- Bonnet and both sides of a robot car's lift-off cover, styled as an old coupé with side windows. Pupils put it together with white glue and paint it; it ends as waste paper.
- Datum: deck, centre line; y rearward, z up, mm.
- Chassis plate: up to 3.5 thick, slots 3 × 19 at x ±43.25, y −23 and 88. The cover drops in 6 behind its place, then slides forward.
- Roof strip: 88 wide, 1.5 thick, y 30 to 113; arch radius 60, crown z 84.6 at y 69.4 with edge notches 12.4 long; front tongue 20 wide, down to z 46; a latch at its back drops into the chassis plate and bars the cover from sliding back.
- Grille: radius 93 about y 18; glue flaps end at y −55.5.
- Fenders: radius 66 about (y 0, z −42); hooks at −28°, 0°, 28° from the top, neck 12, toe 6, locked by 5.3°.
- USB Micro-B plug: right side, y −48.5, z 18.
- Tyres begin at x ±53.5.
- Lifting the car: 6.4 N.
- 3,000 yearly.

White glue, paint and the waste-paper bin all point to card. One die-cut blank of 1.5 mm makes bonnet and sides, creased at the ridge, both eaves and the two rear flaps, so pupils have no seams to line up there.

Four L-hooks grow from the sides' lower edges. Each has a 12 mm neck, a 6 mm toe and a 3.5 mm throat for the thickest plate. Lifting puts 1.6 N on each on average, over some 3 × 1.5 mm of flat toe, or 0.4 MPa.

The sides' upper edges follow the roof's inner face and carry it. A 12 mm tab on each side fills the roof's notch, a notch in the ridge takes its tongue, and flaps of 12 × 36 mm give its back a glue face.

The fender slots are curved and lie under the fender's own edge. The feet of the three louvres on each side rise at 36° to stay above the fender, and the right front one, 12 mm wide, admits the USB plug. The bonnet's front edge runs 1 mm ahead of the grille.

The model, in build123d:

```python
"""Body. Bonnet and both sides, folded from one blank. A flap at the rear of each side is glued inside the cab's back."""

import math
from build123d import *

PLAY = 0.1
PLATE_T = 3
PLATE_OVER = 0.5  # extruded sheet is up to 0.3 thicker, and its two papers add 0.2
CARD = 1.5
FOLD_R = 2 * CARD  # outside of a crease
BODY_W = 88
EAVE_Z, BONNET_SLOPE = 40, 25
BONNET_NOSE, BONNET_R = -76, 94
CAB_FRONT, CAB_BACK, BROW_Z = 30, 113, 70
ROOF_R, ROOF_BACK_R = 60, 20  # the roof is one arch, which springs from the brow's crease and curls down into the back
BROW_SLOPE, BACK_SLOPE = 38, 33  # at the two ends of the arch
ROOF_LAND = 1.6  # flat between crease and arch
ROOF_TAB = 12  # of each side, flush in the crown
CUT_R = 0.5
SLIT = 0.2
SILL_Z, WINDOW_TOP = 40.5, 69
FRONT_WINDOW = [(35.5, SILL_Z, 1), (70, SILL_Z, 1), (70, WINDOW_TOP, 1), (41, WINDOW_TOP, 22)]
REAR_WINDOW = [(80, SILL_Z, 1), (106, SILL_Z, 1), (106, WINDOW_TOP, 14), (80, WINDOW_TOP, 1)]
LOUVRE_SPANS = ((-55, -43), (-38, -32), (-28, -21))
LOUVRE_TOP, LOUVRE_FOOT, LOUVRE_SLOPE = 33, 5.5, 36
FENDER_R = 66
FENDER_TOP = 24
FLAP, FLAP_H, TAB_PLAY = 12, 36, 0.4  # glue flap of each side, inside the cab's back, from the outside of its crease
TONGUE_W = 20
HOOK_W, HOOK_TOE, HOOK_DEPTH, HOOK_LEAD = 12, 6, 6, 2  # L-hooks go through their slots, and are pushed forward by the toe's length
HOOK_SLOT_W, END_PLAY = 3, 0.5
HOOK_YS, FENDER_HOOKS = (-26, 85), (-28, 0, 28)  # the body's under the plate; a fender's behind the side, as angles from its top
SIDE_X = BODY_W / 2
RIDGE_Z = EAVE_Z + SIDE_X * math.tan(math.radians(BONNET_SLOPE))
GRILLE_Y = BONNET_NOSE + BONNET_R  # axis of the grille's curve
SIDE_FRONT = GRILLE_Y - math.sqrt(BONNET_R**2 - (SIDE_X - FOLD_R) ** 2)
SLIT_Z = EAVE_Z - FOLD_R  # from here up a slit parts the bonnet from the cab's side
BONNET_BACK = CAB_FRONT + CARD - SLIT  # the cab's front stands on its rear edge
NOTCH_Y = CAB_FRONT - TAB_PLAY / 2
NOTCH_REACH = ((TONGUE_W + TAB_PLAY) / 2 + CARD * math.sin(math.radians(BONNET_SLOPE))) / math.cos(math.radians(BONNET_SLOPE))  # down each slope from the ridge
BACK_CREASE = CAB_BACK - CARD - FOLD_R  # where a side turns into its flap
BROW_RUN = FOLD_R * math.tan(math.radians(90 - BROW_SLOPE) / 2) + ROOF_LAND  # from the brow's corner to the arch
ROOF_Y = CAB_FRONT + BROW_RUN * math.cos(math.radians(BROW_SLOPE)) + ROOF_R * math.sin(math.radians(BROW_SLOPE))  # axis of the arch
ROOF_Z = BROW_Z + BROW_RUN * math.sin(math.radians(BROW_SLOPE)) + ROOF_R * (1 - math.cos(math.radians(BROW_SLOPE)))  # its crown
ROOF_MID = ROOF_R - CARD / 2
FENDER_Z, FENDER_MID = FENDER_TOP - FENDER_R, FENDER_R - CARD / 2
FENDER_TURN = math.degrees(HOOK_TOE / FENDER_MID)  # locks its hooks
BONNET_SECTION = [(-SIDE_X, 0, 0), (-SIDE_X, EAVE_Z, FOLD_R), (0, RIDGE_Z, FOLD_R), (SIDE_X, EAVE_Z, FOLD_R), (SIDE_X, 0, 0)]
FLAP_SECTION = [(SIDE_X - FLAP, CAB_BACK - CARD, 0), (SIDE_X, CAB_BACK - CARD, FOLD_R), (SIDE_X, BACK_CREASE - CARD, 0)]


def polar(radius, degrees):
    return radius * math.cos(math.radians(degrees)), radius * math.sin(math.radians(degrees))


def rounded(corners):
    """A face from corners (u, v, radius)."""
    with BuildSketch(mode=Mode.PRIVATE) as sketch:
        with BuildLine():
            Polyline(*[c[:2] for c in corners], close=True)
        make_face()
        for u, v, radius in corners:
            if radius:
                fillet(sketch.vertices().sort_by_distance((u, v, 0))[0], radius)
    return sketch.sketch


def inside(corners):
    """The inner face of a strip of card whose outer face runs clockwise through corners (u, v, radius)."""
    ways = [(Vector(*b[:2]) - Vector(*a[:2])).normalized() for a, b in zip(corners, corners[1:])]
    normals = [Vector(w.Y, -w.X) for w in ways]
    shifts = [(a + b) * (CARD / (1 + a.dot(b))) for a, b in zip(normals[:1] + normals, normals + normals[-1:])]
    return [(u + s.X, v + s.Y, max(radius - CARD, 0)) for (u, v, radius), s in zip(corners, shifts)]


def folded(corners):
    """The section of a folded strip of card."""
    return rounded(corners + inside(corners)[::-1])


def band(centre, inner, outer, start, end):
    """A piece of a ring about centre (y, z), between two angles from its top."""
    at = lambda radius, angle: Vector(centre) + Vector(polar(radius, 90 - angle))
    arcs = [Edge.make_three_point_arc(*[at(radius, angle) for angle in (a, (a + b) / 2, b)]) for radius, a, b in ((inner, start, end), (outer, end, start))]
    return Face(Wire([arcs[0], Edge.make_line(arcs[0] @ 1, arcs[1] @ 0), arcs[1], Edge.make_line(arcs[1] @ 1, arcs[0] @ 0)]))


def roof_section():
    """Outer face (y, z) of the roof strip: up the front, over the arch and down the back. Each curve is given by the corner of its tangents."""
    run, rise = polar(BROW_RUN + ROOF_R * math.tan(math.radians(BROW_SLOPE + BACK_SLOPE) / 2), BROW_SLOPE)
    y, z = CAB_FRONT + run, BROW_Z + rise
    shoulder = z - (CAB_BACK - y) * math.tan(math.radians(BACK_SLOPE))
    return [(CAB_FRONT, EAVE_Z, 0), (CAB_FRONT, BROW_Z, FOLD_R), (y, z, ROOF_R), (CAB_BACK, shoulder, ROOF_BACK_R), (CAB_BACK, 0, 0)]


def crown(length, inner, outer):
    """So much of the roof's arch, about its crown."""
    half = math.degrees(length / 2 / ROOF_MID)
    return band((ROOF_Y, ROOF_Z - ROOF_R), inner, outer, -half, half)


def side_wall():
    """A side (y, z) without its openings: the wall under the eave, the cab's side on whose edge the roof strip lies, and the hooks."""
    (front, *_), *arch = inside(roof_section())
    with BuildSketch(mode=Mode.PRIVATE) as wall:
        with Locations((SIDE_FRONT, 0)):
            Rectangle(front - SIDE_FRONT, SLIT_Z, align=(Align.MIN, Align.MIN))
        add(rounded([(front, 0, 0), *arch]))
        add(crown(ROOF_TAB, ROOF_R - 2 * CARD, ROOF_R))
        for outline in body_hooks():
            add(rounded(outline))
        with Locations((BACK_CREASE, 0)):  # room for the flap's crease, and the slit over it
            Rectangle(2 * FOLD_R, FLAP_H + SLIT, align=(Align.MIN, Align.MIN), mode=Mode.SUBTRACT)
    return wall.sketch


def louvres():
    foot = lambda y: LOUVRE_FOOT + (y - LOUVRE_SPANS[0][0]) * math.tan(math.radians(LOUVRE_SLOPE))
    return [[(a, foot(a), CUT_R), (b, foot(b), CUT_R), (b, LOUVRE_TOP, CUT_R), (a, LOUVRE_TOP, CUT_R)] for a, b in LOUVRE_SPANS]


def fender_slots():
    """They follow the fender's curve, and lie under it."""
    half, top = math.degrees((HOOK_W / 2 + END_PLAY) / FENDER_MID), FENDER_R + PLAY
    return [band((0, FENDER_Z), top - HOOK_SLOT_W, top, angle - half, angle + half + FENDER_TURN) for angle in FENDER_HOOKS]


def side_openings():
    return [*map(rounded, (FRONT_WINDOW, REAR_WINDOW, *louvres())), *fender_slots()]


def hook(at, wall):
    """Outline (along, up) of an L-hook for a wall of that thickness, from front to rear. Its tip is tapered to find the slot, and its toe is ramped."""
    front, rear = at - HOOK_W / 2, at + HOOK_W / 2
    toe, sole = front - HOOK_TOE, -wall - HOOK_DEPTH
    corners = [(front, -wall), (toe + HOOK_LEAD, -wall), (toe, -wall - HOOK_LEAD / 2), (toe, sole + HOOK_LEAD), (toe + HOOK_LEAD, sole), (rear - HOOK_LEAD, sole), (rear, sole + HOOK_LEAD)]
    return [(front, 0, 0), *[(u, v, CUT_R) for u, v in corners], (rear, 0, 0)]


def body_hooks():
    """They pass under the thickest plate."""
    return [hook(y, PLATE_T + PLATE_OVER) for y in HOOK_YS]


with BuildPart() as body:
    with BuildSketch(Plane.XZ.offset(-BONNET_BACK)):
        add(folded(BONNET_SECTION))
    extrude(amount=BONNET_BACK - BONNET_NOSE + CARD)
    with BuildSketch():  # the front edge follows the grille
        with Locations((0, GRILLE_Y)):
            Circle(BONNET_R)
        with Locations((0, SIDE_FRONT)):
            Rectangle(BODY_W, BONNET_R, align=(Align.CENTER, Align.MIN))
    extrude(amount=ROOF_Z, mode=Mode.INTERSECT)
    with BuildSketch(Plane.XZ.offset(-NOTCH_Y)):  # notch for the roof's tongue, cut square to each slope
        with Locations(Location((0, RIDGE_Z), -BONNET_SLOPE)):
            Rectangle(NOTCH_REACH, 2 * CARD, align=(Align.MIN, Align.MAX))
        mirror(about=Plane.YZ)
    extrude(amount=CARD, dir=(0, 1, 0), mode=Mode.SUBTRACT)
    sides = (Plane.YZ.offset(SIDE_X - CARD), Plane.YZ.offset(-SIDE_X))
    with BuildSketch(*sides):
        add(side_wall())
    extrude(amount=CARD, dir=(1, 0, 0))
    with BuildSketch():
        add(folded(FLAP_SECTION))
        mirror(about=Plane.YZ)
    extrude(amount=FLAP_H, dir=(0, 0, 1))
    with BuildSketch(*sides):
        add(side_openings())
    extrude(amount=CARD, dir=(1, 0, 0), mode=Mode.SUBTRACT)

result = body.part
```
